Rear cover of a small humanoid robot's torso, 10,000 a year. Datum: midway between the hip roll axes; x left, y back, z up (mm).

- Front cover: meets it at y = 2. Its screw bosses end at x ±35, z 74.4, y 14, and at x 0, z −4.4, y 2.
- Frame plate: rear face y = 22, top corners x ±28, z 77.5.
- Main board: rear face y = 33.6, carried on threaded posts in front of it; those at x ±22, z 34 are free for screws from behind.
- On the board: micro USB at x −22, z 49 (plug body up to 10.6 × 8.5); barrel socket at x 12, z 25.5, mouth y 48.1; stop switch at x 0, z 35, with a button 9 across on a collar of 11.2.
- Speaker, 28 across, at x 0, z 60.
- Battery tray: underside z −0.4, rear end y 30; it rests on ribs of both covers.
- Neck waist 20.8 across on x 0, y 2, from z 79.5 to 82.5, with an O-ring round it that presses up on the tops of both covers; shoulder hubs 19 across at y 2, z 61, each with a lead; hip yokes swing about x ±25.5, z 0, up to 60° out, and two leads to each leg pass there.
- Backward falls of 3 J must not press the button or hit a socket.

This cover is where users plug in and press, and it lands first in a backward fall. It is moulded in PC-ABS, 1.8 mm thick, and drawn straight back, so every well and rib runs along y.

Five screws sit in wells with 2 mm floors. Two of them clamp the cover onto the main board's posts, and three gussets brace each of those wells. Ribs stop 0.1 mm behind the frame plate and reach over its corners.

The USB well is 12 × 9.2 mm, which clears the largest plug, and its floor lies 12.5 mm below the back. The barrel plug has a round well 12 mm across at its floor. The button's hole is 9.4 mm, so its 11.2 mm collar stays inside.

A ring seats the speaker behind 19 holes of 2.6 mm, about 100 mm² open. The seam halves the armholes and the neck hole, which saves slides.

The model, in build123d:

```python
"""Back shell."""

import math
from functools import cache
from build123d import *

SEAM_Y = 2
SHOULDER_Z = 61
FACE = 20.5
T = 1.5
CLEAR = 2.2
OUTSIDE = FACE + T
BATTERY = (25, 60, 28)
BATTERY_Y, BATTERY_Z = -3.3, 15.9
LINER, END_PAD, FOAM_SQUEEZE = 1.5, 2, 0.4      # foam round the battery and at its ends, which leaves it room to swell
CRADLE_WALL = 1.2
CRADLE_END = 1.8
CRADLE_Z = BATTERY_Z - BATTERY[2] / 2 - LINER + FOAM_SQUEEZE - CRADLE_WALL
EAR_X, EAR_Z = 28, 77.5                 # the torso plates' upper corners, on which the shells sit
BOARD_Y, BOARD_Z, BOARD_SIZE, BOARD_T = 32, 41.5, (72, 58), 1.6
BOARD_HOLES = [(x, z) for z in (-7.5, 25.5) for x in (-22, 22)]
BOARD_POSTS = [(x, BOARD_Z + z) for x, z in BOARD_HOLES]        # the lower two also take the back's screws
WALL = 1.8
DRAFT = 0.6
WELL_D = 4.4
SEAT = 2
TORSO_W, TORSO_TOP, BREAST_Z, CREASE_Z, BELLY_Z, NOTCH_Z = 47, 84, 52, 22, -9, 24.5
TOP_FALL, BELLY_RISE = 0.046, 0.015
COLLAR_Z = 82.5
ARMHOLE_D = 38
NECK_WAIST = 20.8
SHELL_SCREWS = [(-35, 74.4, 14), (35, 74.4, 14), (0, -4.4, SEAM_Y)]      # (x, z, where the bosses meet)
BUTTON_AT, USB_AT, JACK_AT, SPEAKER_AT = (0, 35), (-22, 49), (12, 25.5), (0, 60)   # (x, z) on the back
BACK_Y = 53
LEDGES = (-9, 9)
FRAME_RIB = 1.4
CHEST_RIBS, BACK_RIBS = [(18, 64), (24.8, 30)], [(x, BOARD_Z + BOARD_SIZE[1] / 2 + 1) for x in (17, 22.5)]      # (x, lower end)
NAPE_SLOT = (14.5, 20, 4.5)             # (x, x, depth) of the slots beside the neck
BUTTON_D, SPEAKER_Y = 9, BACK_Y - 2.8
ROUND = 99                              # a blend that takes up its whole side


def polar(r, angle, about=(0, 0)):
    return about[0] + r * math.cos(math.radians(angle)), about[1] + r * math.sin(math.radians(angle))


def both(half):
    """A symmetric outline from its half at u >= 0."""
    return [*half, *[(-p[0], *p[1:]) for p in half[::-1] if p[0]]]


def at(axis, level, u, v):
    """The point (u, v) across an axis: (y, z) for X, (x, z) for Y, (x, y) for Z."""
    return Vector({"X": (level, u, v), "Y": (u, level, v), "Z": (u, v, level)}[axis])


def outline(axis, level, points, grow=0.0):
    """A closed wire through corners (u, v) or (u, v, radius), moved outward by grow."""
    flat = [Vector(p[0], p[1]) for p in points]
    hand = math.copysign(1, sum(a.cross(b).Z for a, b in zip(flat, flat[1:] + flat[:1])))
    corners = []
    for k, p in enumerate(flat):
        a, b = (flat[k - 1] - p).normalized(), (flat[(k + 1) % len(flat)] - p).normalized()
        half, middle = math.radians(a.get_angle(b)) / 2, (a + b).normalized()
        convex = math.copysign(1, b.cross(a).Z * hand)
        p = p - middle * (convex * grow / math.sin(half))
        r = max(points[k][2] + convex * grow, 0.1) if len(points[k]) > 2 and points[k][2] else 0
        spots = [p + a * (r / math.tan(half)), p + middle * (r / math.sin(half) - r), p + b * (r / math.tan(half))] if r else [p]
        corners.append([at(axis, level, s.X, s.Y) for s in spots])
    edges = []
    for c, following in zip(corners, corners[1:] + corners[:1]):
        edges += [Edge.make_three_point_arc(*c)] if len(c) > 1 else []
        edges += [Edge.make_line(c[-1], following[0])] if (c[-1] - following[0]).length > 1e-6 else []
    return Wire(edges)


def prism(axis, start, end, points, draft=0.0, grow=0.0):
    """The outline drawn out along an axis; with draft it narrows from start to end."""
    first = outline(axis, start, points, grow)
    if not draft:
        return Solid.extrude(Face(first), at(axis, end - start, 0, 0))
    return Solid.make_loft([first, outline(axis, end, points, grow - abs(end - start) * math.tan(math.radians(draft)))], ruled=True)


def box(u0, u1, v0, v1, r=0):
    return [(u0, v0, r), (u1, v0, r), (u1, v1, r), (u0, v1, r)]


def post(axis, start, end, place, d, draft=0.0):
    """A pin, boss or hole, d across at start; with draft it narrows toward end."""
    plane, length = Plane(at(axis, start, *place[:2]), z_dir=at(axis, end - start, 0, 0)), abs(end - start)
    if not draft:
        return Solid.make_cylinder(d / 2, length, plane)
    return Solid.make_cone(d / 2, d / 2 - length * math.tan(math.radians(draft)), length, plane)


def cut(*shapes):
    add(list(shapes), mode=Mode.SUBTRACT)


def keep(shape):
    add(shape, mode=Mode.INTERSECT)


def blended(chain, which, closed):
    """The poles that round each corner of a chain; a link is (point, blend across, blend along)."""
    def between(a, b, f):
        return (a[0] + (b[0] - a[0]) * f, *(p + (q - p) * f if max(p, q) < ROUND or p == q else (p, q)[f > 0.5] for p, q in zip(a[1:], b[1:])))
    poles, count = [], len(chain)
    for k in range(count if closed else count - 1):
        a, b = chain[k], chain[(k + 1) % count]
        length = (b[0] - a[0]).length
        first, last = not closed and k == 0, not closed and k == count - 2
        if min(a[which], b[which]) >= ROUND and not (first or last):
            poles += [between(a, b, 0.5), b]
            continue
        f, g = 0 if first else min(a[which] / length, 0.46), 1 if last else 1 - min(b[which] / length, 0.46)
        poles += [between(a, b, f), between(a, b, (f + g) / 2), between(a, b, g)] + [b] * (not last)
    return poles


def sculpt(rows, wall=0.0):
    """A smooth solid over rings of corners (x, y, z, blend across, blend along): facets with blended edges.
    The first and the last ring are flat and are closed. With wall: the same shape that much further in."""
    rings = [[(Vector(p[:3]), p[3], p[4]) for p in row] for row in rows]
    lids = []
    for ring in (rings[0], rings[-1]):
        middle = sum((p[0] for p in ring), Vector()) / len(ring)
        lids.append([(middle + (p[0] - middle) * 0.3, p[1] if p[1] >= ROUND else p[1] * 0.3, p[2]) for p in ring])
    rings = [blended(ring, 1, True) for ring in (lids[0], *rings, lids[1])]
    net = [[p[0] for p in row] for row in zip(*(blended(list(column), 2, False) for column in zip(*rings)))]
    n = len(net[0])
    if wall:
        def facet(i, j):
            return (net[i + 1][(j + 1) % n] - net[i][j]).cross(net[i + 1][j] - net[i][(j + 1) % n]).normalized()
        normals = [[facet(i, j) for j in range(n)] for i in range(len(net) - 1)]
        inward = math.copysign(wall, normals[0][0].dot(net[-1][0] - net[0][0]))
        def moved(i, j):
            near = [normals[a][b] for a in (i - 1, i) if 0 <= a < len(normals) for b in (j - 1, j)]
            mean = sum(near, Vector()) / len(near)
            return net[i][j] + mean * (inward / mean.dot(mean))
        net = [[moved(i, j) for j in range(n)] for i in range(len(net))]
    faces = [Face.make_bezier_surface([[net[i + a][(j + b) % n] for b in range(3)] for a in range(3)]) for i in range(0, len(net) - 1, 2) for j in range(0, n, 2)]
    faces += [Face(Wire([Edge.make_bezier(*(row[(j + b) % n] for b in range(3))) for j in range(0, n, 2)])) for row in (net[0], net[-1])]
    return Solid(Shell(faces)).fix()


def shoulder_line(x, y, across):
    """A corner of the torso's top, which falls away from the seam."""
    return x, y, TORSO_TOP - TOP_FALL * abs(y - SEAM_Y) * (1 if abs(y - SEAM_Y) > 12 else -1), across, 3.5


def belly_line(x, y, across, along):
    """A corner of the torso's underside, which rises from the seam."""
    return x, y, BELLY_Z + BELLY_RISE * abs(y - SEAM_Y) * (1 if abs(y - SEAM_Y) > 12 else -1), across, along


@cache
def back_form(wall=0.0):
    w, past = TORSO_W, SEAM_Y - 12
    return sculpt([both(row) for row in (
        [belly_line(0, 36, 20, 5), belly_line(33, 36, 6, 6), belly_line(w - 7, 28, 5, 12), belly_line(w - 5.6, past, 3, 12)],
        [(0, BACK_Y, CREASE_Z, 20, 8), (39, BACK_Y, CREASE_Z, 5, 10), (w - 1.4, 42, CREASE_Z, 7, 12), (w + 0.3, past, CREASE_Z, 3, 12)],
        [(0, BACK_Y, BREAST_Z, 20, 12), (41, BACK_Y, BREAST_Z, 4, 12), (w - 1.2, 45, BREAST_Z, 5, 12), (w + 0.3, past, BREAST_Z, 3, 12)],
        [shoulder_line(0, BACK_Y, 20), shoulder_line(43, BACK_Y, 2.5), shoulder_line(w - 1.3, 48, 3), shoulder_line(w + 0.3, past, 3)])], wall)


def front_of_seam(side=1):
    return prism("Y", SEAM_Y, SEAM_Y - 90 * side, box(-90, 90, -60, 120))


def flank_notches():
    """The openings in which the hip yokes swing and the leg leads leave."""
    profile = prism("X", -80, 80, [(-44, -40), (-27, -2, 10), (-21, NOTCH_Z - 1.3, 8), (SEAM_Y, NOTCH_Z), (21, NOTCH_Z - 1.1, 7), (24.8, 8, 12), (27.5, -40)])
    return [profile & prism("Z", -45, 30, [(s * 14, -50), (s * 11, SEAM_Y), (s * 14, 54), (s * 85, 54), (s * 85, -50)]) for s in (-1, 1)]


def nape(grow=0.0):
    """Behind the neck the collar runs out in the falling top."""
    return prism("Y", SEAM_Y - 1, 60, both([(21.2, COLLAR_Z + 0.01, 1), (26.6, 92)]), -DRAFT, grow)


def arm_and_neck_holes():
    return [post("X", s * 40, s * 80, (SEAM_Y, SHOULDER_Z), ARMHOLE_D) for s in (-1, 1)] + [post("Z", 79, 120, (0, SEAM_Y), NECK_WAIST + 0.4)]


def frame_ribs(s):
    """The ribs in which a shell seats a torso plate: on its face, over its ears, and beside them with a web to the flank."""
    face, past, web, half = s * (OUTSIDE + 0.1), s * (FACE - 1.5), SHELL_SCREWS[0][1], FRAME_RIB / 2
    ribs = []
    for k in (-1, 1):
        for x, foot in BACK_RIBS if s > 0 else CHEST_RIBS:
            ribs += [prism("Y", tip, s * 60, box(k * x - half, k * x + half, low, 90), -DRAFT) for tip, low in ((face, foot), (past, EAR_Z + 0.1))]
        beside = box(k * (EAR_X + 0.1), k * (EAR_X + 0.1 + FRAME_RIB), web - 3, web + half + 0.05)
        ribs += [prism("Y", past, s * 60, beside, -DRAFT), prism("Y", past, past - s * 0.6, beside, 20), prism("Y", past, s * 60, box(k * (EAR_X + 1), k * 60, web - half + 0.05, web + half), -DRAFT)]
    return ribs


def battery_ledges(tip, s):
    """Two ribs under the battery's tray."""
    top = CRADLE_Z - 0.05 - (BATTERY[1] / 2 - abs(tip - BATTERY_Y) + END_PAD + CRADLE_END) * math.tan(math.radians(DRAFT))
    return [prism("Y", tip, s * 60, box(x - 0.6, x + 0.6, BELLY_Z, top), -DRAFT) for x in LEDGES]


def belly_web(s, half):
    """Joins the lowest screw boss to the wall."""
    return prism("Y", SEAM_Y, s * 60, box(-half, half, BELLY_Z, SHELL_SCREWS[2][1]), -DRAFT)


BACK_SCREWS = [*SHELL_SCREWS, *[(x, z, BOARD_Y + BOARD_T) for x, z in BOARD_POSTS[:2]]]
JACK_H = 14.5
USB_WELL_Y, JACK_WELL_Y = BOARD_Y + 8.5, BOARD_Y + BOARD_T + JACK_H + 1.4


def back_wells(wall=0.0):
    """The wells for five screws, a micro USB plug (10.6 x 8.5 at most) and the charger's plug; with wall, what stands round them."""
    wells = [post("Y", y + SEAT * (1 - wall), 70, (x, z), WELL_D + 2.4 * wall, -DRAFT) for x, z, y in BACK_SCREWS]
    return [*wells, prism("Y", USB_WELL_Y - 1.2 * wall, 70, box(USB_AT[0] - 6, USB_AT[0] + 6, USB_AT[1] - 4.6, USB_AT[1] + 4.6, 1.5), -1, 1.3 * wall),
            post("Y", JACK_WELL_Y - 1.2 * wall, 70, JACK_AT, 12 + 2.6 * wall, -3)]


def well_gussets(x, z, y):
    """Three gussets brace each well that is screwed to the frame."""
    blades = [prism("Y", y, 60, plan, -DRAFT) for plan in (box(x - 15, x + 15, z - 0.7, z + 0.7), box(x - 0.7, x + 0.7, z - 15, z))]
    return [blade & post("Y", y + 1, 60, (x, z), WELL_D + 2, -20) for blade in blades]


def nape_slots():
    return [prism("Y", SEAM_Y - 1, SEAM_Y + NAPE_SLOT[2], box(s * NAPE_SLOT[0], s * NAPE_SLOT[1], 79, 90), 3) for s in (-1, 1)]


with BuildPart() as room:
    add(back_form(WALL))
    cut(nape(WALL), *battery_ledges(SEAM_Y, 1))
    cut(*frame_ribs(1))
    cut(*back_wells(1), belly_web(1, 3.1))
    cut(*[gusset for screw in BACK_SCREWS[3:] for gusset in well_gussets(*screw)])
    cut(post("Y", BACK_Y - 5, 60, SPEAKER_AT, 30.6, -1) - post("Y", SPEAKER_Y, 40, SPEAKER_AT, 28.2, -1) - post("Y", 61, 40, SPEAKER_AT, 24.5))    # the speaker's seat
with BuildPart() as back:
    add(back_form())
    cut(room.part)
    keep(front_of_seam(-1))
    cut(nape())
    cut(*flank_notches(), *arm_and_neck_holes(), *back_wells(), *nape_slots())
    cut(*[post("Y", y - 1, y + 3, (x, z), CLEAR) for x, z, y in BACK_SCREWS])
    cut(prism("Y", USB_WELL_Y - 2, USB_WELL_Y + 2, box(USB_AT[0] - 4.3, USB_AT[0] + 4.3, USB_AT[1] - 1.9, USB_AT[1] + 1.9, 0.6)))   # micro USB type B
    grille = [SPEAKER_AT, *[polar(r, 360 * k / n, SPEAKER_AT) for r, n in ((4.7, 6), (9.4, 12)) for k in range(n)]]
    cut(post("Y", JACK_WELL_Y - 2, 60, JACK_AT, 7), *[post("Y", BACK_Y - 2.5, 60, p, d) for p, d in [(BUTTON_AT, BUTTON_D + 0.4), *[(g, 2.6) for g in grille]]])

result = back.part
```
